- A robot's water tank has a narrow sump behind each of its two mist nozzles. This piece links the sump's water, and an absorbent mat on the tank's floor, with a wick plug at the nozzle.
- Datum: the sump's bottom, z = 0, and its middle; mm.
- Sump inside: 14.3 wide and 5.5 deep at the bottom, 14.8 x 6 at z = 20.5, where it opens into the tank's floor.
- The mat lies on that floor and is pressed down from above.
- The plug is 9.8 across, centred at z = 6.5, and pushes 0.5 into this piece from the front.
- It must lift about 1.5 ml a minute when the robot hangs any way up, and let free water run down past it.
- Always wet; no load.
- 100,000 a year.

Water has to climb against gravity in some positions, so the piece must be capillary all through: felt. It is punched from 6 mm sheet, which the sump squeezes lightly at its bottom, so the leg stays put without fixing.

The foot is 14.2 mm wide and 3 mm high, and fills the sump's width to keep the leg upright and central. Above it the sides taper in to 12 mm at z = 5. From there up, about 1 mm or more stays open on each side, and free water runs down to the foot.

The straight part is wider than the 9.8 mm plug, so the plug's face meets felt over nearly its whole area. Its section is 12 × 6 = 72 mm², which should carry the 1.5 ml a minute; that is to be tested.

The leg is 20.9 mm long and stands 0.4 mm above the tank's floor. The mat is pressed on that end, so the two felts touch firmly. Corners are rounded to 1 mm for the punch.

CAD program (FreeCAD, mm):

```python
"""Wick leg, drawn lying flat: the brief's height z is y here, and the thickness runs along z, from the back at 0 to the plug's side at 6."""

import FreeCAD as App
import Part
from FreeCAD import Vector

TANK_Z = 52
TANK_WALL = 1.5
SUMP = (18, 9.3)
SUMP_Z = 31.5
FELT_T = 6
FELT_W = 12
FELT_CORNER = 1
TANK_FLOOR = TANK_Z + TANK_WALL


def leg_outline():
    """Its foot fits the sump; beside the rest the water runs down."""
    foot, high = SUMP[0] / 2 - TANK_WALL - 0.4, TANK_FLOOR - SUMP_Z - TANK_WALL + 0.4
    half = [(foot, 0), (foot, 3), (FELT_W / 2, 5), (FELT_W / 2, high)]
    return half + [(-x, y) for x, y in half[::-1]]


outline = leg_outline()

shape = Part.Face(Part.makePolygon([Vector(x, y, 0) for x, y in outline + outline[:1]]))
piece = shape.extrude(Vector(0, 0, FELT_T))
corners = [e for e in piece.Edges if e.BoundBox.ZLength > FELT_T / 2]
piece = piece.makeFillet(FELT_CORNER, corners)

result = piece
Part.show(result)
```
